A robot's rear wheels each need a stub axle of their own, so that they can turn at different speeds. Two a year.

The axle turns in a plastic block with a 5.1 mm bore, 22 mm long. Take the block's outer end as datum. The wheel hub sits outside it and has a 2.95 mm bore, 13.5 mm deep, in a boss that faces the block. The middle of the tread is 8.5 mm out from the datum.

The wheel should have about 0.5 mm of end play in all, and it must come off again with the block still in place. The worst load is 5 N upwards at the tread, with 4 N sideways at the floor, 23 mm below the axis, when the tyre slides in a turn. Speed stays below about 50 rpm, indoors and dry.

The sideways force matters most here, since it acts 23 mm from the axis.

I turn the axle from 5 mm stainless 303, which cuts cleanly and runs in the plastic bore without rusting. The outer end steps down to 3 mm for 12 mm. It is knurled and pressed into the hub, home against the shoulder.

The weakest section is the 3 mm end at that shoulder. It sees 5 x 8.2 + 4 x 23 = 133 N mm, or 50 MPa, well below the steel's yield of roughly 240 MPa.

The inner end has a groove, 3.2 mm across and 0.65 mm wide, for a standard E-clip. Take the clip off and the wheel pulls out with its axle. Between groove and shoulder there are 22.6 mm, so the block has 0.3 mm at each end. Both ends are chamfered by 0.4 mm for assembly.

The model, in build123d:

```python
"""Rear axle. The clip's end lies on z = 0, the knurled end for the hub is up."""

from build123d import *

UP = (Align.CENTER, Align.CENTER, Align.MIN)
AXLE_D = 5
AXLE_END_D = 3
AXLE_GRIP = 12
AXLE_CHAMFER = 0.4
AXLE_PLAY = 0.3
GROOVE_D = 3.2
GROOVE_W = 0.65
GROOVE_Z = 1.5
BLOCK_BORE_L = 22
AXLE_SHOULDER = GROOVE_Z + GROOVE_W + BLOCK_BORE_L + 2 * AXLE_PLAY  # the hub is pressed home against it
AXLE_L = AXLE_SHOULDER + AXLE_GRIP

with BuildPart() as axle:
    Cylinder(AXLE_D / 2, AXLE_SHOULDER, align=UP)
    Cylinder(AXLE_END_D / 2, AXLE_L, align=UP)
    rims = axle.edges().filter_by(GeomType.CIRCLE).sort_by(Axis.Z)
    chamfer([rims[0], rims[-1]], AXLE_CHAMFER)
    with BuildSketch(Plane.XZ):
        with Locations((GROOVE_D / 2, GROOVE_Z)):
            Rectangle(AXLE_D, GROOVE_W, align=Align.MIN)
    revolve(axis=Axis.Z, mode=Mode.SUBTRACT)

result = axle.part
```
